- We need 60 a year of the flange that forms the open top of a welded vacuum box. The valve's mechanism is lowered through it by crane and lifted out for service.
- Datum: the centre of the opening.
- Box below: 460 × 126 mm outside, 446 × 110 mm inside, welded to the flange's underside.
- Mechanism: 438 mm wide and about 94 mm deep.
- Cover above: a flat plate, 20 mm thick, with 11 mm holes for M10 × 35 screws. They lie 74 mm to the front and rear at −210, −30, 30, 90, 150 and 210 mm along the length, and at ±242 mm along, ±30 mm across.
- Seal: one FKM O-ring, 355 × 5.33 mm, with the metal faces touching.
- The shut linkage pushes the cover up with about 4 kN.
- Vacuum to 1e-8 mbar, 150 °C bake.

The opening has to pass the whole mechanism, and the joint must reseal after each service. The flange is cut from 304L plate and milled, since it is welded to the box and its top is a sealing face.

- **Mouth:** the same 446 × 110 mm as the box, so no ledge catches the mechanism, which has 4 mm at each end. Corners are 11 mm in radius, for the sake of the groove around them, and pass the mechanism's own corners with about 3 mm to spare. A 3 mm chamfer on top leads the load in.
- **Groove:** it is in this part, facing up, so the O-ring lies in place while the cover comes down. At 4 mm deep it squeezes the cord by (5.33 − 4) / 5.33 = 25%. At 7 mm wide the cord fills 22.3 / 28 = 80% of it, which leaves room for swelling in the bake. Its inner corners are 11 + 5 = 16 mm in radius, three times the cord's thickness, which is the least it needs. Mouth corners of 6 mm would be enough for the cutter, but would leave the groove's at 11 mm, only twice the cord, which can then buckle or lift there and leak.
- **Threads:** sixteen M10, tapped through 16 mm. The screws reach 35 − 20 = 15 mm into them. All lie outside the seal, with 2 mm of metal to the groove.
- **Outline:** 510 × 170 mm, with clipped corners, leaves at least 6 mm outside the threads.

The model, in CadQuery:

```python
"""Bonnet flange."""

import cadquery as cq

BODY_W = 460
CAVITY = 110
WEB_T = 7
BONNET_L = 510
BONNET_W = 170
BONNET_CORNER = 9
RIM_T = 16
MOUTH_L, MOUTH_R, MOUTH_LEAD, SEAL_LAND = BODY_W - 2 * WEB_T, 11, 3, 5  # MOUTH_R + SEAL_LAND, the groove's inner corner, is three times the cord
GROOVE_DEPTH = 4
GROOVE_W = 7
BOLT, BOLT_PITCH, BOLT_ROW, END_BOLT_X, END_BOLT_Y = 10, 60, 74, 242, 30
DRIVE_X = -124
FOOT_D = 146
ROW_X = [x for x in ((i - 3.5) * BOLT_PITCH for i in range(8)) if abs(x - DRIVE_X) > FOOT_D / 2]  # none under the foot of the actuator, which stands on the cover
BOLTS = [(x, s * BOLT_ROW) for s in (-1, 1) for x in ROW_X] + [(x * END_BOLT_X, y * END_BOLT_Y) for x in (-1, 1) for y in (-1, 1)]


def mouth_block(out, z, height):
    """The mouth's rounded rectangle, grown by out, as a block standing on z."""
    return (
        cq.Workplane("XY", origin=(0, 0, z))
        .box(MOUTH_L + 2 * out, CAVITY + 2 * out, height, centered=(True, True, False))
        .edges("|Z")
        .fillet(MOUTH_R + out)
    )


mouth_rim = cq.selectors.BoxSelector(
    (-MOUTH_L / 2 - 1, -CAVITY / 2 - 1, RIM_T - 1),
    (MOUTH_L / 2 + 1, CAVITY / 2 + 1, RIM_T + 1),
)

flange = (
    cq.Workplane("XY")
    .box(BONNET_L, BONNET_W, RIM_T, centered=(True, True, False))
    .edges("|Z")
    .chamfer(BONNET_CORNER)
    .cut(mouth_block(0, 0, RIM_T))
    .faces(">Z")
    .edges(mouth_rim)
    .chamfer(MOUTH_LEAD)
)

groove = mouth_block(SEAL_LAND + GROOVE_W, RIM_T - GROOVE_DEPTH, GROOVE_DEPTH).cut(
    mouth_block(SEAL_LAND, RIM_T - GROOVE_DEPTH, GROOVE_DEPTH)
)
bolt_holes = cq.Workplane("XY").pushPoints(BOLTS).circle(BOLT / 2).extrude(RIM_T)

result = flange.cut(groove).cut(bolt_holes)
```
